One finger, pressing down through a window in the rear face of a robot's dust bin, should free the bin; pushed home, the bin should lock by itself. Heights are from the window's sill, depths rearward from the guide ribs on the bin's tub. The window is 26 wide and 15.7 high, in a wall from 17.6 to 19.6 deep. Opposite ribs stand at 2.7 deep and side guides 30.6 apart. The face's roof is 18 up, with a notch 15.6 wide. A fixed catch on the robot's shell, 24 wide, has its lower edge 20.7 up and its holding face 5.7 deep. A spring of 6 mm outside and 5.1 inside pushes up with 1.1 N; its top is 3 up and 1.3 deep. Seals push the bin rearward with 10 N. 100,000 a year.

It slides on plastic at every use, so it is acetal, moulded as one piece: plate, finger ledge and teeth.

The plate is 30 wide and 2.4 thick and runs between the ribs. The spring lifts it until its shoulders meet the roof. A small tongue below keeps the spring in place.

Two teeth rise through the notch and stand 2.5 above the catch's lower edge. Their rear faces are upright, so the seals' push cannot cam them down. Their front sides slope at 30 degrees and start just under the catch, so the latch ducks by itself as the bin goes in.

The ledge is 21 wide and reaches about 1 mm over the window's sill. Its underside rises a little with the mould's draft and rests 3.2 above the sill, which therefore stops it after 3.2, 0.7 more than the teeth need. The teeth's sides lean 3.5 degrees, so the mould forms the slopes without a slide.

The part in CadQuery (millimetres):

```python
"""Bin latch, drawn where it sits in the robot: y points rearward and z up. The tub's guide ribs end at y = 152.1, and the window's sill is at z = 43.3."""

import cadquery as cq

SIDES = (1, -1)  # left, right
WALL, STEEP = 2, 0.6  # STEEP: the draft of tall ribs, posts and deep cores
SHUT_OFF = 3.5  # the lean of faces on which a mould's halves shut
TOP = 80
CREASE_Z = 64
BIN_Z = 43.8
BIN_H = 39
LATCH_Y, LATCH_T, LATCH_Z, LATCH_TRAVEL, CATCH_Y = 152.2, 2.4, 46.3, 3, 157.8
LATCH_END = 170.6  # its ledge reaches over the sill of the finger's window, which stops it

TOOTH_RAMP, TOOTH_X = [(CATCH_Y - 0.8, CREASE_Z + LATCH_TRAVEL - 0.5), (LATCH_Y, CREASE_Z - 0.3)], (3.5, 7)

shoulder, back = BIN_Z + BIN_H / 2 - WALL - 0.05, LATCH_Y + LATCH_T

plate = cq.Workplane("XY", origin=(0, LATCH_Y, LATCH_Z)).box(
    30, LATCH_T, shoulder - LATCH_Z, centered=(True, False, False)
)
tab = cq.Workplane("XY", origin=(0, LATCH_Y, LATCH_Z - 4)).box(3.6, LATCH_T, 4, centered=(True, False, False))

# the finger presses here
ledge = (
    cq.Workplane("ZX", origin=(0, back, LATCH_Z + 1.3))
    .placeSketch(cq.Sketch().rect(2.6, 21).vertices().fillet(0.8))
    .extrude(LATCH_END - back, taper=STEEP)
)

# two teeth, with a lead-in of 30 degrees
tooth_slabs = (
    cq.Workplane("ZX", origin=(0, LATCH_Y, 0))
    .pushPoints([(TOP / 2, side * sum(TOOTH_X) / 2) for side in SIDES])
    .rect(TOP, TOOTH_X[1] - TOOTH_X[0])
    .extrude(CATCH_Y - LATCH_Y, taper=SHUT_OFF)
)
teeth = (
    cq.Workplane("YZ")
    .polyline(
        [
            (LATCH_Y, shoulder - 3),
            (back, shoulder - 3),
            (CATCH_Y - 0.1, shoulder - 2),
            (CATCH_Y - 0.1, TOOTH_RAMP[0][1]),
            *TOOTH_RAMP,
        ]
    )
    .close()
    .extrude(15, both=True)
    .intersect(tooth_slabs)
)

result = plate.union(tab).union(ledge).union(teeth)
```
